A lifting boom pivots on a 25 mm steel pin held by two column plates, 122 mm apart inside. The part wanted is the barrel on the boom that houses the pivot's bearings.

- Bearings: two flanged composite bushes, 25 mm bore, 28 mm H7 seat, 21.5 mm long in all. The flange is 35 mm across and 1.5 mm thick, and runs against the column plates.
- Two 8 mm ear plates on the boom carry the barrel by welding. Their outer faces are 116 mm apart.
- The boom's flat top lies 25 mm below the pin's axis, between the ears.
- Load: up to 40 kN across the pin when the lift drives push at full force.
- Slow swinging through 95°, many times a day, in dust and rain.

One per machine, 100 a year.

Length comes from the column. 122 mm less two 1.5 mm flanges leaves 119, and I take 118 so that 1 mm of play remains. The barrel then stands 1 mm out of each ear. The flanges sit on its faces and run on the column plates, which keeps the ears at least 1 + 1.5 = 2.5 mm off the plates. A weld on an ear's outer face must stay lower than that.

The boom's top allows a 25 mm radius. A 48 mm outside diameter clears it by 1 mm and leaves a 10 mm wall round the finished seats. At 40 kN each bush carries 20,000 / (25 × 20) = 40 MPa, modest for this kind.

It is turned from S355 bar, which welds to the ears without trouble. The seats are 21.5 mm deep at each end, and 28 mm across when finished. Between them the bore is 26 mm, so only the short seats need the fine fit, and the pin still passes freely. The outer edges have 0.5 mm chamfers.

The ears are welded on right over the seats, and the heat pulls a finished 28 mm H7 bore out of round and out of line. So the seats are first turned to 27 mm only, and both are bored to 28 mm H7 in one setting once the barrel is welded into the boom. The drawing of the welded boom has to call for that boring.

A flanged bush is rounded under its flange, by about 1 mm, so that on a 0.5 mm chamfer the flange stands off the barrel's face. The mouths of the seats need 1.5 mm at 45°. They are turned 2 mm deep, because boring the seats takes 0.5 mm of that. At the face they are 31 mm across, which leaves the 35 mm flange a ring 2 mm wide to sit on. The model below shows the barrel as turned, ready for welding.

The model, in build123d:

```python
"""Boom boss."""

from build123d import *

ADD = Mode.ADD
LEAD = 0.5  # chamfer of the outer edges
BUSH = (25, 28, 21.5, 35, 1.5)  # ISO 3547: bore, seat, long, flange, wall
BOSS_D, BOSS_L = 48, 118  # outside diameter, length
TURNED_SEAT, MOUTH = 27, 2  # seats are bored to 28 H7 after welding, which leaves 1.5 of the chamfer at their mouths


def figure(corners):
    """A flat face through corners (x, y); a third number rounds that corner."""
    face = Face(Wire.make_polygon([c[:2] for c in corners]))
    for c in corners:
        if len(c) > 2 and c[2]:
            face = face.fillet_2d(c[2], [face.vertices().sort_by_distance((c[0], c[1], 0))[0]])
    return face if face.normal_at().Z > 0 else -face


def turned(profile, mode=ADD):
    """Revolves the section (radius, z) about z."""
    add(Solid.revolve(Plane.XZ * figure(profile), 360, Axis.Z), mode=mode)


def sleeve_profile(outside, bore, length, mouth):
    a, b = bore / 2, outside / 2
    return [(a + mouth, 0), (b - LEAD, 0), (b, LEAD), (b, length - LEAD), (b - LEAD, length), (a + mouth, length), (a, length - mouth), (a, mouth)]


BOSS_SECTION = sleeve_profile(BOSS_D, TURNED_SEAT, BOSS_L, MOUTH)
BOSS_SECTION[7:7] = [(TURNED_SEAT / 2, BOSS_L - BUSH[2]), (BUSH[1] / 2 - 1, BOSS_L - BUSH[2]), (BUSH[1] / 2 - 1, BUSH[2]), (TURNED_SEAT / 2, BUSH[2])]

with BuildPart() as part:
    turned(BOSS_SECTION)

result = part.part
```
